In front of a labelling machine's control box stand an air cylinder, a moving rail and a cable chain. This cover keeps hands and dust off them.

Datum: the cylinder's axis and an M4 cover screw.
- A rubber cap on the cylinder's tail has an 18.5 mm crown to locate the cover and a shoulder to carry it, 319.2 mm above the screw.
- The screw enters from the left, into a face 48 mm left of the axis, 15.5 mm behind it.
- Contents reach 27 mm in front of the axis, 68 mm behind, 40 mm left and 14 mm right, and end 4 mm below the shoulder.
- The chain leaves at the rear, which stays open.
- A separate flat sheet, its inner face 15 mm right of the axis, closes the right side and must be joined on.
- The cover lifts off upward once the screw is slackened.

The contents ask for a tall, narrow box, open behind and below: 64 mm wide, 107 mm deep and 324 mm high. It is 1 mm stainless sheet, laser-cut and folded, which needs no paint.

A second 107 mm side folded on a 64 mm front would strike the press tool. So the right side is left out, and front and top each have a 16 mm flange there for the separate sheet to lap and be spot-welded to. The flanges are folded first, then the deep left side, then the top.

An 18.5 mm hole in the top drops over the rubber crown, and the sheet round it rests on the shoulder. A 4.5 mm slot, open at the left side's lower edge, slips behind the screw's head, so the screw need not come out. Small reliefs at the corners keep the bends from tearing.

The part in build123d (millimetres):

```python
"""Tall cover. Lowered over the grommet on the cylinder's tail; its slot drops behind the head of one screw. Front and top each have a flange for the far side.
The origin is the middle of the front's outer face at its lower edge, with x to the right, y to the rear and z up: the cylinder's axis
stands at x = 17, y = 33.5, and the screw lies at y = 49, z = 3.8."""

import math
from collections import namedtuple
from build123d import *

CYL_X = 63
CYL_Y = -87
SHEET, SHEET_R, RELIEF, SEAM = 1, 1, 2.5, 0.2
HOOD_X, HOOD_Y, HOOD_Z, HOOD_W, HOOD_D, HOOD_H = 14, -120.5, 208.2, 64, 107, 324
HOOD_SCREW_Y, HOOD_SCREW_Z = -71.5, 212
HOOD_LAP = 16                                # the brake can't close so deep a U: the far side is lapped on
GROMMET_D = 18.5
PITCH = {2: 0.4, 2.5: 0.45, 3: 0.5, 4: 0.7, 5: 0.8, 6: 1, 7: 1, 12: 1.5, 16: 1.5}
CLEAR = {2.5: 2.9, 3: 3.4, 4: 4.5, 5: 5.5, 6: 6.6}
X, Y, Z = Vector(1, 0, 0), Vector(0, 1, 0), Vector(0, 0, 1)
CUT = Mode.SUBTRACT
HOOD = Location((HOOD_X + HOOD_W / 2, HOOD_Y, HOOD_Z))


def facing(at, way, x=None):
    """A place whose z points along way."""
    return Plane(Vector(at), x_dir=x, z_dir=way).location


def block(xs, ys, zs, mode=Mode.ADD):
    with Locations([(sum(xs) / 2, sum(ys) / 2, sum(zs) / 2)]):
        Box(*(abs(b - a) for a, b in (xs, ys, zs)), mode=mode)


def across(axis, at):
    """The sketch plane square to an axis: (y, z) on x, (x, z) on y, (x, y) on z."""
    return {"x": Plane.YZ.offset(at), "y": Plane.XZ.offset(-at), "z": Plane.XY.offset(at)}[axis]


def prism(axis, span, corners, mode=Mode.ADD):
    """Sketches corners (u, v) or (u, v, radius) and extrudes them over span."""
    with BuildSketch(across(axis, span[0])) as sketch:
        Polygon(*[c[:2] for c in corners], align=None)
        for u, v, r in (c for c in corners if len(c) == 3):
            fillet(sketch.vertices().sort_by_distance((u, v, 0))[0], r)
    extrude(sketch.sketch, span[1] - span[0], dir={"x": X, "y": Y, "z": Z}[axis], mode=mode)


def slot(axis, span, a, b, width, mode=CUT):
    with BuildSketch(across(axis, span[0])) as sketch:
        SlotCenterPoint((Vector(a) + Vector(b)) / 2, b, width)
    extrude(sketch.sketch, span[1] - span[0], dir={"x": X, "y": Y, "z": Z}[axis], mode=mode)


def turned(profile, mode=Mode.ADD, start=0, sweep=360):
    """Revolves (radius, z) points about z."""
    with BuildSketch(Plane.XZ.rotated((0, 0, start))) as sketch:
        Polygon(*profile, align=None)
    revolve(sketch.sketch, Axis.Z, sweep, mode=mode)


Bore = namedtuple("Bore", "kind d at way depth through sink")


def plain(d, at, way, depth, through=True, sink=None):
    return Bore("drill", d, Vector(at), way, depth, through, sink)


def pilot(hole):
    """Diameter and depth of the drill that goes before a tap or a reamer."""
    if hole.kind == "tap":
        return round(hole.d - PITCH[hole.d], 2), hole.depth + (0 if hole.through else 2 * PITCH[hole.d])
    if hole.kind == "ream":
        return round(hole.d - 0.2, 1) if hole.d < 13 else math.floor(4 * hole.d - 0.8) / 4, hole.depth + (0 if hole.through else 1)
    return hole.d, hole.depth


def drill(holes):
    """Cuts a table of holes."""
    cutters = []
    for hole in holes:
        d, depth = pilot(hole)
        side = [(hole.d / 2, 0)]
        if hole.sink:
            r, deep = hole.sink[0] / 2, hole.sink[1]
            side = [(r, 0), (r, deep), (hole.d / 2, deep)] if deep else [(r, 0), (hole.d / 2, r - hole.d / 2)]
        side.append((hole.d / 2, hole.depth))
        if depth > hole.depth:
            side += [(d / 2, hole.depth), (d / 2, depth)]
        with BuildPart() as cutter:
            turned([(0, 0), *side, (0, depth + (0 if hole.through else 0.3 * d))])
        cutters.append(facing(hole.at, hole.way) * cutter.part)
    for way in dict.fromkeys(tuple(hole.way) for hole in holes):
        add([c for c, hole in zip(cutters, holes) if tuple(hole.way) == way], mode=CUT)


def hood(width, depth, length, right):
    """Sheet folded to a U along z, its web on y = 0, with a flap over the upper end; right is the depth of its right side."""
    w, t, r = width / 2, SHEET, SHEET_R
    prism("z", (0, length - RELIEF), [(-w, depth), (-w, 0, r + t), (w, 0, r + t), (w, right), (w - t, right), (w - t, t, r), (t - w, t, r), (t - w, depth)])
    prism("x", (RELIEF - w, w - RELIEF), [(0, length - RELIEF), (0, length, r + t), (RELIEF, length), (RELIEF, length - t), (t, length - t, r), (t, length - RELIEF)])
    block((t + SEAM - w, w - t - SEAM), (RELIEF, depth), (length - t, length))
    for s, side in ((-1, depth), (1, right)):
        block((s * w, s * (w - t)), (RELIEF, side), (length - RELIEF, length))


HOOD_HOLE = plain(GROMMET_D, (CYL_X - HOOD.position.X, CYL_Y - HOOD_Y, HOOD_H), -Z, SHEET)
HOOD_SLOT = (HOOD_SCREW_Y - HOOD_Y, HOOD_SCREW_Z - HOOD_Z)

w, t, r, h = HOOD_W / 2, SHEET, SHEET_R, HOOD_H
with BuildPart() as p:
    hood(HOOD_W, HOOD_D, h, HOOD_LAP)
    block((w - RELIEF, w), (HOOD_LAP, HOOD_D), (h - t, h), CUT)
    prism("y", (HOOD_LAP + RELIEF, HOOD_D), [(w - RELIEF, h), (w, h, r + t), (w, h - HOOD_LAP), (w - t, h - HOOD_LAP), (w - t, h - t, r), (w - RELIEF, h - t)])
    drill([HOOD_HOLE])
    slot("x", (-HOOD_W / 2, SHEET - HOOD_W / 2), (HOOD_SLOT[0], -5), HOOD_SLOT, CLEAR[4])

result = p.part
```
